Three live bus contacts at 600 V ride on the back of an earthed steel panel. This piece carries and insulates them. Datum: the panel's rear face, at the middle contact; x across, y up.

- Contacts at x -100, 0 and 100. Their flat undersides, 16 mm long in y, must ride 18.5 mm from the panel and slide 2.5 mm along y. A rivet head 5.2 mm across hangs 1.8 mm below each. Their tabs reach up to y 36.3, 20 mm from the panel.
- The bars push each contact toward the panel with up to 140 N.
- M5 screws at x ±50, y 0, tightened to 3 N m, hold this piece and a cap. The cap's face lies 16 mm from the panel, with round seats 5.5 mm across and 2.25 mm deep at x ±33.
- Four screw heads, 10 mm across and 4 mm high, stand on the panel under this piece: at y -18.2 and, with x to the right as seen from behind, at x -101.5, -45.5, 60 and 116.

Keep 25.4 mm from live metal to the panel round any edge. One per product, 2,000 a year.

Live parts this close to earth need a solid floor that reaches well past them. BMC, a glass-filled polyester, insulates and stays stiff when warm; it is compression moulded, with all features along the press's stroke.

The floor is 4 mm thick and stands 12 mm off the panel. It has a lobe under each contact, up to y 48, with a rim 2 mm high. From a tab's end round that edge to the panel is about 12 + 18 = 30 mm.

Each contact slides on two rails 2.5 mm high, 10 mm between centres, with its rivet head between them and 0.7 mm clear of the floor. Ribs 3 mm thick below carry the push into the panel; the lowest passes the four screw heads with 0.8 mm to spare. Two 14 mm feet take the screws: about 3,000 N of clamping makes 25 MPa there. Two 5 mm spigots locate the cap.

The part in build123d (millimetres):

```python
"""Stab base. A tray with a lobe under each stab, on two feet and ribs. Origin: on the back panel."""

from build123d import *

DRAFT, SHUT_DRAFT, MOULD_R, ROOT_R = 1, 5, 1, 0.5
STAB_PITCH = 100
BASE_STANDOFF, BLOCK_WALL, BASE_RIM = 12, 4, (3, 2)
RAIL, RAIL_PITCH, RAIL_H = (3, 20), 10, 2.5  # each stab slides on two rails, with its rivet's head between them
BASE_SPINE, LOBE_W, LOBE_TIP, LOBE_Y, LOBE_R = 36, 66, 48, (-30, 48), 6
RIB_T, RIB_L, RIB_PITCH = 3, 236, 11
FOOT_D = 14
SPIGOT = (5, 2)
SPIGOT_PITCH = 66
BASE_FACE = BASE_STANDOFF + BLOCK_WALL
BLOCK_HOLE = 6.5


def level(z):
    return Plane.XY.offset(z)


def patch(u, v, radius=0):
    """A rectangle over the spans u and v."""
    with BuildSketch() as sketch:
        with Locations((sum(u) / 2, sum(v) / 2)):
            Rectangle(abs(u[1] - u[0]), abs(v[1] - v[0]))
        if radius:
            fillet(sketch.vertices(), radius)
    return sketch.sketch


def rounds(places, d):
    with BuildSketch() as sketch:
        with Locations(places):
            Circle(d / 2)
    return sketch.sketch


def about(middle, width):
    return (middle - width / 2, middle + width / 2)


def outline(*corners):
    """A polygon through (u, v) or (u, v, corner radius)."""
    with BuildSketch() as sketch:
        Polygon(*[c[:2] for c in corners], align=None)
        for u, v, radius in (c for c in corners if len(c) == 3):
            fillet(sketch.vertices().sort_by_distance((u, v, 0))[0], radius)
    return sketch.sketch


def drafted(plane, profile, depth, angle=DRAFT):
    """A moulded prism that narrows away from plane; a negative depth lies behind it."""
    with BuildPart() as prism:
        extrude(profile, abs(depth), dir=(0, 0, 1), taper=angle)
        if depth < 0:
            mirror(about=Plane.XY, mode=Mode.REPLACE)
    return plane * prism.part


BLOCK_SCREWS_X = (-STAB_PITCH / 2, STAB_PITCH / 2)
STABS_X = (STAB_PITCH, 0, -STAB_PITCH)  # phases A, B, C: left to right from the front
SLEEVES = [(x, 0) for x in BLOCK_SCREWS_X]
SPIGOTS = [(x, 0) for x in about(0, SPIGOT_PITCH)]


def base_bores():
    """The screw holes through the base's feet, from the level of its rim."""
    return drafted(level(BASE_FACE + BASE_RIM[1]), rounds(SLEEVES, BLOCK_HOLE), -BASE_FACE - BASE_RIM[1])


corners = []
for s, end in zip((-1, 1), LOBE_Y):
    for x in sorted(STABS_X, reverse=s > 0):
        corners += [(x + s * LOBE_W / 2, s * BASE_SPINE / 2), (x + s * LOBE_TIP / 2, end),
                    (x - s * LOBE_TIP / 2, end), (x - s * LOBE_W / 2, s * BASE_SPINE / 2)]
plan = outline(*[(*corner, LOBE_R) for corner in corners])
with BuildSketch() as tray:
    add(plan)
    offset(amount=-BASE_RIM[0])
ribs = [*[patch(about(0, RIB_L), about(y, RIB_T), MOULD_R) for y in (-RIB_PITCH, 0, RIB_PITCH)],
        *[patch(about(x, RIB_T), about(0, 2 * RIB_PITCH)) for x in STABS_X]]
rim, face, underside = level(BASE_FACE + BASE_RIM[1]), level(BASE_FACE), level(BASE_STANDOFF)
with BuildPart() as base:
    add(drafted(rim, plan, -BLOCK_WALL - BASE_RIM[1]))
    for rib in ribs:  # they carry the bars' push into the panel
        add(drafted(underside, rib, -BASE_STANDOFF))
    add(drafted(underside, rounds(SLEEVES, FOOT_D), -BASE_STANDOFF))
    fillet(base.faces().filter_by(Axis.Z).group_by(Axis.Z)[1].edges(), MOULD_R)
    add(drafted(rim, tray.sketch, -BASE_RIM[1], SHUT_DRAFT), mode=Mode.SUBTRACT)
    for x in STABS_X:
        for rail in about(x, RAIL_PITCH):
            add(drafted(face, patch(about(rail, RAIL[0]), about(0, RAIL[1]), MOULD_R), RAIL_H, SHUT_DRAFT))
    fillet(base.faces().filter_by(Axis.Z).group_by(Axis.Z)[2].edges(), ROOT_R)
    add(drafted(face, rounds(SPIGOTS, SPIGOT[0]), SPIGOT[1], SHUT_DRAFT))  # spigots that locate the cap
    add(base_bores(), mode=Mode.SUBTRACT)

result = base.part
```
